The pulley block of a hand cable puller needs its wheel. A 5 mm wire rope comes in, turns through half a circle and goes back, with 9.8 kN in each leg.

The wheel runs on a fixed hardened sleeve, 12 mm outside, between two flat cheeks 13 mm apart. Measured from the sleeve's axis, the cheeks reach out to 25 mm, and the load hook's eye can come as near as 23 mm when slack. The rope must not be bent more sharply than on the puller's drum, where its centre line makes a 40 mm circle. It must not get down beside the wheel either, even when it goes slack and comes back tight.

It turns slowly, less than ten turns over the full travel, with grease and some grit. We need 50,000 a year.

The tread is 35 mm across, which puts the centre of a 5 mm rope on the same 40 mm circle as the drum. The groove has a radius of 2.7 mm, a little more than the rope's, so it supports the rope without pinching it. Its sides flare by 20 degrees to take a rope that comes in at a slant.

The rim is 44 mm across: 4.5 mm deep, and 1 mm short of the hook's eye at its nearest. At 12 mm wide the wheel leaves 0.5 mm at each cheek, far too little for the rope to enter.

Both legs together press 19.6 kN on 12 × 12 mm of sleeve, or 136 MPa. That is high for a plain bearing, but the turning is slow and greased. The wheel is turned from free-cutting 11SMnPb30, then case-hardened 0.5 mm deep to 55 HRC, so that bore and groove resist wear. The bore is 12.3 mm. Zinc plating and baking follow.

CAD program (CadQuery, mm):

```python
"""Sheave."""

from math import cos, radians, sin
import cadquery as cq

BEARING_BORE = 12.3
SHEAVE_D, SHEAVE_W, SHEAVE_EDGE = 44, 12, 0.5
SHEAVE_ROOT, GROOVE_R, GROOVE_FLARE = 35, 2.7, 20  # for 5 mm rope


def polar(r, angle, at=(0, 0)):
    return at[0] + r * cos(radians(angle)), at[1] + r * sin(radians(angle))


GROOVE_SIDE = polar(GROOVE_R, 90 + GROOVE_FLARE, (SHEAVE_ROOT / 2 + GROOVE_R, 0))
GROOVE_LIP = polar((SHEAVE_D / 2 - GROOVE_SIDE[0]) / cos(radians(GROOVE_FLARE)), GROOVE_FLARE, GROOVE_SIDE)

sheave = (
    cq.Workplane("XZ")
    .moveTo(BEARING_BORE / 2, -SHEAVE_W / 2)
    .lineTo(SHEAVE_D / 2 - SHEAVE_EDGE, -SHEAVE_W / 2)
    .lineTo(SHEAVE_D / 2, -SHEAVE_W / 2 + SHEAVE_EDGE)
    .lineTo(GROOVE_LIP[0], -GROOVE_LIP[1])
    .lineTo(GROOVE_SIDE[0], -GROOVE_SIDE[1])
    .threePointArc((SHEAVE_ROOT / 2, 0), GROOVE_SIDE)
    .lineTo(*GROOVE_LIP)
    .lineTo(SHEAVE_D / 2, SHEAVE_W / 2 - SHEAVE_EDGE)
    .lineTo(SHEAVE_D / 2 - SHEAVE_EDGE, SHEAVE_W / 2)
    .lineTo(BEARING_BORE / 2, SHEAVE_W / 2)
    .close()
    .revolve(360, (0, 0, 0), (0, 1, 0))
)

result = sheave
```
